Please design the small pulley of a belt drive that tilts a camera. It sits on a servo. Datum: the face of the servo's boss, measured outward along its shaft.

The shaft has a 25-tooth spline, 5.9 mm in diameter, which ends 4 mm out and takes an M3 screw in its end. The belt is HTD with 3 mm pitch, 6 mm wide, centred 9.6 mm out. It drives a pulley of 60 teeth, and the ratio must be 2.5. A separate disc, 25 mm in diameter and 0.9 mm thick, goes under the screw's head and closes the outer end once the belt is on. The camera's space begins 18 mm out, and plates stand 20.5 mm either side of the shaft. The servo stalls at 0.88 N m. Dusty, dry outdoor use; 400 needed yearly.

A ratio of 2.5 against 60 teeth means 24, so the pitch diameter is 22.9 mm. At stall the belt pulls 0.88 N m / 11.46 mm = 77 N, and the whole torque passes through only 2.7 mm of spline. I make the pulley in 6061-T6: turned, with the spline broached and the teeth milled.

The toothed part is 7 mm wide for the 6 mm belt. On the servo's side a fixed rim, 25 mm in diameter and 1 mm thick, keeps the belt on. The other end is open, so the cutter can run in along the teeth and the belt can slip on before the loose disc closes it.

An 11 mm hub reaches back to 0.5 mm from the boss, which leaves 2.5 mm of wall round the spline. The spline is blind: its floor seats on the shaft's end, so the screw pulls the pulley to a fixed place and the hub never rubs. An undercut at the floor takes the broach's chips. The screw passes through a 3.2 mm hole.

The part in CadQuery (millimetres):

```python
"""Servo pulley. Its outer end is at z = 0, 13.1 mm out from the servo's boss, and z runs back toward the servo."""

from math import cos, pi, radians, sin
import cadquery as cq

M3_CLOSE = 3.2
LEAD_IN = 0.3
FRAME_X = 95
FRAME_T = 5
SERVO_LUG_T = 2.5
SERVO_BOSS = 8
SPLINE_TOP = 12
SPLINE_TEETH, SPLINE_D, SPLINE_ROOT_D, HUB_GAP = 25, 5.9, 5.4, 0.5
SPLINE_DEPTH, CHIP_ROOM = SPLINE_TOP - SERVO_BOSS - HUB_GAP, (6.2, 0.8)  # the floor of a hub seats on the shaft's end; an undercut takes the broach's chips
BELT_PITCH = 3
BELT_CORD = 0.38
SMALL_TEETH = 24
PULLEY_W = 7
GROOVE_D, GROOVE_SINK, TOOTH_TIP_R = 1.9, 0.3, 0.3
SMALL_R = SMALL_TEETH * BELT_PITCH / 2 / pi
PULLEY_FLANGE_D = 25
PULLEY_RIM_T = 1
PULLEY_HUB_D = 11
ARM_X = 75.9
PULLEY_X = ARM_X - PULLEY_W
TILT_SERVO_X = FRAME_X - FRAME_T / 2 - SERVO_LUG_T
SERVO_PULLEY_L = TILT_SERVO_X - SERVO_BOSS - HUB_GAP - PULLEY_X


def polar(radius, angle):
    """A point at an angle from the top, positive toward +x."""
    return radius * sin(radians(angle)), radius * cos(radians(angle))


def spline_points():
    return [polar((SPLINE_ROOT_D if k % 2 else SPLINE_D) / 2, 90 - 180 * k / SPLINE_TEETH) for k in range(2 * SPLINE_TEETH)]


def spline_socket(mouth):
    """The blind spline of a servo hub whose face is at that height, and the screw hole through its floor."""
    floor = mouth - SPLINE_DEPTH
    spline = cq.Workplane("XY", origin=(0, 0, floor)).polyline(spline_points()).close().extrude(SPLINE_DEPTH)
    chip_room = cq.Workplane("XY", origin=(0, 0, floor)).circle(CHIP_ROOM[0] / 2).extrude(CHIP_ROOM[1])
    screw_hole = cq.Workplane("XY").circle(M3_CLOSE / 2).extrude(mouth)
    return spline.union(chip_room).union(screw_hole)


def groove_radius(pitch_r):
    return pitch_r - BELT_CORD - GROOVE_SINK


def toothed_wheel(pitch_r, teeth):
    return (
        cq.Workplane("XY")
        .circle(pitch_r - BELT_CORD)
        .extrude(PULLEY_W)
        .polarArray(groove_radius(pitch_r), 0, 360, teeth)
        .circle(GROOVE_D / 2)
        .cutThruAll()
        .edges("|Z")
        .fillet(TOOTH_TIP_R)
    )


hub = (
    cq.Workplane("XY", origin=(0, 0, PULLEY_W))
    .circle(PULLEY_HUB_D / 2)
    .extrude(SERVO_PULLEY_L - PULLEY_W)
    .faces(">Z")
    .edges()
    .chamfer(LEAD_IN)
)
flange = cq.Workplane("XY", origin=(0, 0, PULLEY_W)).circle(PULLEY_FLANGE_D / 2).extrude(PULLEY_RIM_T)

pulley = (
    toothed_wheel(SMALL_R, SMALL_TEETH)
    .union(flange)
    .union(hub)
    .cut(spline_socket(SERVO_PULLEY_L))
)

result = pulley
```
